Where the cord enters a watertight plug, something must close round its jacket when the fitter screws the end cap flush.

- Housing: 46 mm bore ending in a 45° cone down to a 38 mm throat.
- Cap: a 45.6 mm spigot with the same cone facing it, from 44 mm down to 38 mm. With the cap flush, the two throats are 12 mm apart.
- Cords sealed directly: 26 to 31.8 mm, round.
- Thinner cords: a sleeve 32 mm outside fits within, to be held by its outer groove, 1.25 mm deep, 2 mm wide at the floor and 6 mm at the mouth, at mid-length. It must push out by hand.
- IP67, -30 to +60 °C, outdoors.
- 30,000 a year.

The cap always stops flush, so the free length sets the squeeze. At 16 mm, against 12 mm between the throats, the gland is shortened by 4 mm every time. The advancing cap displaces about π × (22.8² - 19²) × 4 = 2,000 mm³, and the two 45° ends steer that rubber inward.

The 32 mm bore takes the sleeve. A ridge 1.25 mm high at mid-length, past which the thickest cords must be pushed, fills the sleeve's groove; with the sleeve out, it is the first part to press on the jacket. I estimate that it closes to 24.7 mm, below the 26 mm needed; this is to be tested.

Chloroprene suits weather and cold. The gland is compression moulded, parted at the ridge's edge, so that no flash lies on the sealing cones.

The model, in CadQuery:

```python
"""Gland. Drawn free: screwed flush, the cap shortens it by 4 mm, and the two cones close it on the cord."""

import cadquery as cq

GLAND_R = 23
GLAND_L = 16
GLAND_CONE = 4
GLAND_BORES = (32, 26, 20, 14.5)  # gland and nested sleeves: each seals cords down to the next bore, the last to 9.5
RIDGE_H, RIDGE_TOP, RIDGE_FOOT = 1.25, 2, 6  # a ridge in each bore seals on the cord, or holds the next sleeve


def gland_bore(d):
    r, end = d / 2, GLAND_L / 2
    return (
        cq.Workplane("XZ")
        .polyline([(0, -end), (r, -end), (r, -RIDGE_FOOT / 2), (r - RIDGE_H, -RIDGE_TOP / 2), (r - RIDGE_H, RIDGE_TOP / 2),
                   (r, RIDGE_FOOT / 2), (r, end), (0, end)])
        .close()
        .revolve(360, (0, 0), (0, 1))
    )


gland = (
    cq.Workplane("XY")
    .circle(GLAND_R)
    .extrude(GLAND_L / 2, both=True)
    .faces("<Z or >Z")
    .edges()
    .chamfer(GLAND_CONE)
    .cut(gland_bore(GLAND_BORES[0]))
)

result = gland
```
